Three wires, each 2.2 mm in diameter, pass through a 12 mm hole in a 1.5 mm aluminium plate and on down a tube inside a robot joint. The joint turns a full turn either way, and the wires twist in the tube below the plate. Above it they lead to plugs on a circuit board.

Hold the wires at the plate so that neither twist nor pull reaches the plugs, and keep them off the hole's edge. They should stay close to the tube's centre, because twisting stretches them more the further out they lie. The plate is fitted before the grip goes in, from above. Some gear grease may get there. Two joints of each robot need one: 12,000 a year.

Rubber can grip the wires and the plate at once, with no clamp or tie. NBR stands the grease and is compression moulded.

Each wire has its own hole, 2.0 mm for a 2.2 mm wire, so it is pinched all round and cannot turn with its neighbours. The holes lie 120° apart on a radius of 1.87 mm. That keeps the wires near the centre and still leaves 1.2 mm of rubber between holes.

The waist is 12.4 mm in the plate's 12 mm hole. This squeeze tightens the rubber on the wires. Flanges of 16 mm, 1.5 mm thick, stand on both sides of the plate and keep the grommet from pulling through. Their outer edges have 1 mm chamfers. The lower one's end is still 14 mm wide, too wide to lead itself into the 12 mm hole, so from above one side is tucked in first and the rest is pressed after it with a blunt tool. Small chamfers at the holes keep sharp rubber edges off the wires.

The model, in build123d:

```python
"""Grommet. In the cover plate; a wrist's sits in the board."""

import math
from dataclasses import dataclass
from build123d import *

UPPER_ARM_OFFSET = 138
EDGE = 0.4  # lead-in chamfer
CORD, GLAND = 1.5, (1.2, 2)  # an O-ring's cord, and the depth and width of its groove: squeezed 20%, filled 74%
CLAMP_ROOM = 6.3
NECK_DROP = 2.5
BAND = 1.3


@dataclass(frozen=True)
class Coupling:
    name: str
    band: float  # radius over the flat ring
    teeth: int
    tube_d: float  # the arm tube that ends in it
    flare: float  # length of that tube's cone
    dowel: float  # angle from the key tooth to that tube's dowels

    clamp = property(lambda c: c.band - BAND)
    screw = property(lambda c: c.band - 6.7)
    ridge = property(lambda c: c.band - 11)
    neck = property(lambda c: c.ridge - NECK_DROP)
    socket = property(lambda c: c.neck - 3)
    bore = property(lambda c: c.socket - 3)
    seat_d = property(lambda c: c.tube_d - 2 * (TUBE_WALL - TUBE_BORED))


ARM_COUPLING = Coupling("Large", band=58, teeth=16, tube_d=86, flare=14, dowel=180)
TUBE_WALL = 3
TUBE_BORED = 0.5
NECK_BORE = 66
NECK_ROOM = 3.1
BEARING_TOP = 0.5
WASHER_AT = 2.5
WASHER = 1
SHIM = 1
SHAFT_FLAT = 0.6
STAR = 1.5
STAR_AT = WASHER_AT + WASHER
SPRING_AT = STAR_AT + STAR + WASHER
CIRCLIP_TOP = 10.7
BOARD_AT, BOARD, SPACER, PLATE, GROMMET_LIP = 22, 1.6, 6, 1.5, 1.5
WIRE_SPREAD = 0.85
WIRE_PINCH = 0.2
GRIP_SQUEEZE = 0.4
SEAL = 4
SEAL_PLAY = 0.5
PRELOAD = 1.4
TUBE_SEAT = 9
WEAR_RING = 2.5
SHIELD = 0.5


@dataclass(frozen=True)
class Module:
    """A joint: z runs from the output toward the lid, the fixed port looks along +x, and the two axes cross at the origin."""
    name: str
    r: float  # barrel
    wall: float
    blend: float  # between barrel and port
    out: float  # to the middle of the output's flat ring
    port: float  # to the middle of the port's flat ring
    rim: float  # the lid's slanted seat, on the axis
    slant: float
    top: float  # of the lid
    top_r: float
    top_edge: float
    posts: tuple  # angles of the lid screws
    post_r: float
    gear_face: float  # output face of the gear
    gear_seat: float
    floor: float
    gear: tuple  # diameters: outer ring, output ring, cam
    gear_ring: float  # length of the outer ring
    gear_seal: float  # bore of the O-ring behind it
    cam: float  # length of the wave generator
    gear_screws: tuple  # thread, length, count, circle
    flange_screws: tuple
    cam_screws: tuple  # none: it is keyed, and clamped by the front bearing
    cam_hub: tuple  # the shaft's seat and collar for it
    wear_d: float
    motor: tuple  # diameters: stator, air gap, rotor bore
    stack: float
    coil: float  # height of the end windings
    bearing: tuple  # bore, outside, width
    preload: tuple  # wave washer behind the front bearing: bore, sheet, newtons
    seal_case: float  # of the front seal
    circlip: tuple  # DIN 471: thickness, groove, width, lugs
    clutch: tuple  # spring and washers on the brake star: outside, free height, newtons
    shaft_bore: float
    tube: tuple  # outside, bore
    deck: float
    pin: tuple  # radius and angle of the brake pin
    ribs: tuple
    encoder: tuple  # motor ring: bore, outside, pole pairs
    nonius: tuple  # output ring: bore and outside of its two tracks, pole width
    board_r: float
    plugs: tuple  # name, x, y and angle of each: motor, power and data to the port, power and data to the cable tube
    rise: float  # x of the wires that come up from the port
    seats: tuple  # angles of the three wires in the cable tube
    bay: tuple  # x and half width of the cover plate's opening
    grommet: tuple  # its hole in the panel, flanges
    lead_hole: float
    wire: float
    rated: float
    peak: float
    drop: float = 0  # by which a longer barrel sets the works further from the lid

    clamped = property(lambda m: m.name == "Large")
    room = property(lambda m: CLAMP_ROOM if m.clamped else NECK_ROOM)
    port_r = property(lambda m: m.r - 1)
    port_bore = property(lambda m: ARM_COUPLING.bore if m.clamped else NECK_BORE / 2)
    mouth = property(lambda m: m.room - m.out)
    wear_seat = property(lambda m: m.mouth + WEAR_RING)
    sleeve_r = property(lambda m: m.motor[0] / 2 + m.wall)
    seal_d = property(lambda m: m.bearing[0] + 3)
    brake_d = property(lambda m: m.bearing[0] - 1)
    flats = property(lambda m: m.brake_d - 2 * SHAFT_FLAT)
    circlip_at = property(lambda m: CIRCLIP_TOP - m.circlip[0])
    spring_height = property(lambda m: m.circlip_at - SHIM - SPRING_AT)
    boss_r = property(lambda m: m.bearing[1] / 2 + 3.5)
    shoulder_d = property(lambda m: m.bearing[1] - 3)
    pilot_end = property(lambda m: m.gear_face + FLANGE_PILOT)
    pilot_d = property(lambda m: m.gear[2] + 1.5)
    flange_groove = property(lambda m: m.pilot_d - 2 * GLAND[0])
    flange_seal = property(lambda m: math.floor(m.flange_groove))
    shield_d = property(lambda m: m.gear_seal + 2 * CORD)
    shield_seat = property(lambda m: m.gear_seat + GLAND[0] + SHIELD)
    waist = property(lambda m: m.motor[2] + 2)
    front_bearing = property(lambda m: m.pilot_end - m.bearing[2])
    front_seal = property(lambda m: m.front_bearing - PRELOAD - SEAL_PLAY - SEAL)
    rear_bearing = property(lambda m: m.deck + BEARING_TOP - m.bearing[2])
    rear_seal = property(lambda m: m.rear_bearing - 1 - SEAL)
    hub_end = property(lambda m: m.front_seal - TUBE_SEAT)
    tube_seat = property(lambda m: m.tube[0] - 0.5)
    stack_top = property(lambda m: m.rear_seal - 1)
    leads_at = property(lambda m: m.stack_top + m.coil + m.wire / 2 + 0.2)
    lead_spots = property(lambda m: [k * (m.wire + 0.8) for k in (-1, 0, 1)])
    cam_seat = property(lambda m: m.pilot_end + 1 + m.cam)
    board_top = property(lambda m: m.deck + BOARD_AT + BOARD)
    plate_top = property(lambda m: m.board_top + SPACER + PLATE)


LARGE = Module("Large", r=58.5, wall=4, blend=7, out=65, port=UPPER_ARM_OFFSET - 65, rim=39, slant=20, top=70, top_r=52.5, top_edge=8,
               posts=(45, 135, 225, 315), post_r=48, gear_face=-53, gear_seat=-21, floor=9, gear=(110, 82, 61), gear_ring=22, gear_seal=88, cam=10,
               gear_screws=(4, 30, 12, 102), flange_screws=(4, 12, 12, 74), cam_screws=(3, 12, 4, 37), cam_hub=(28, 44), wear_d=113,
               motor=(76, 52, 30), stack=20, coil=5, bearing=(25, 37, 7), preload=(30.6, 0.5, 150), seal_case=32, circlip=(1.2, 22.9, 3, 4.4), clutch=(36, 4.4, 390),
               shaft_bore=20.5, tube=(19, 16), deck=18, pin=(43, 180), ribs=(105, 135, 165, 195, 225, 255), encoder=(42, 50, 56), nonius=(20, 34, 1.5), board_r=52.5,
               plugs=(("Motor plug", 34, -13.5, 0), ("Power plug", 34, 11, 0), ("Data plug", 34, 21, 0), ("Power plug", 34, -1, 0), ("Data plug", 22, 14, 0)),
               rise=48, seats=(240, 0, 120), bay=(17, 25), grommet=(12, 16), lead_hole=10, wire=2.2, rated=108, peak=150)
FLANGE_PILOT = 6.5
CUT = Mode.SUBTRACT


def polar(r, degrees):
    return r * math.cos(math.radians(degrees)), r * math.sin(math.radians(degrees))


def figure(points, plane=Plane.XZ):
    """A closed outline; a point with a third number is reached by an arc of that radius."""
    with BuildSketch(plane) as sketch:
        with BuildLine():
            for a, b in zip(points, [*points[1:], points[0]]):
                if len(b) == 3:
                    RadiusArc(a[:2], b[:2], b[2])
                elif math.dist(a[:2], b) > 1e-6:
                    Line(a[:2], b)
        make_face()
    return sketch.sketch


def steps(start, *lands):
    """Points (radius, z) along lands given as (diameter, z where it ends)."""
    chain = []
    for d, end in lands:
        chain += [(d / 2, start), (d / 2, end)]
        start = end
    return chain


def eased(chain, side=1, c=EDGE):
    """Chamfers both ends of an outside (1) or a bore (-1)."""
    (r0, z0), (r1, z1) = chain[0], chain[-1]
    return [(r0 - side * c, z0), (r0, z0 + c), *chain[1:-1], (r1, z1 - c), (r1 - side * c, z1)]


def reverse(chain):
    """The same chain from its other end; an arc's radius stands with the point that it reaches."""
    return [(*p[:2], *(-r for r in q[2:])) for p, q in zip(chain[::-1], [(), *chain[:0:-1]])]


def turned(outside, inside=None):
    """A solid of revolution about z between two chains that both rise."""
    inside = inside or [(0, outside[0][1]), (0, outside[-1][1])]
    with BuildPart() as body:
        revolve(figure(outside + reverse(inside)), Axis.Z)
    return body.part


def wire_seats(m, wire):
    return [polar(WIRE_SPREAD * wire, angle) for angle in m.seats]


def wire_grip(m, wire, outside):
    """Rubber that its seat squeezes round each of the three wires. Between this grip and a like one at the tube's other end they twist, with 3 mm of slack; no twist or pull reaches a plug."""
    # A knife cut from each hole to the rim, made after moulding and not drawn here, lets its wire in from the side, and closes in the seat
    with BuildPart() as grip:
        add(turned(outside))
        with Locations(*wire_seats(m, wire)):
            add(turned(eased(steps(outside[0][1], (wire - WIRE_PINCH, outside[-1][1])), -1, WIRE_PINCH)), mode=CUT)
    return grip.part


m = LARGE
wire = LARGE.wire

(hole, flange), sheet = m.grommet, PLATE if m.clamped else BOARD

result = wire_grip(m, wire, eased(steps(-sheet - GROMMET_LIP, (flange, -sheet), (hole + GRIP_SQUEEZE, 0), (flange, GROMMET_LIP)), c=1))
```
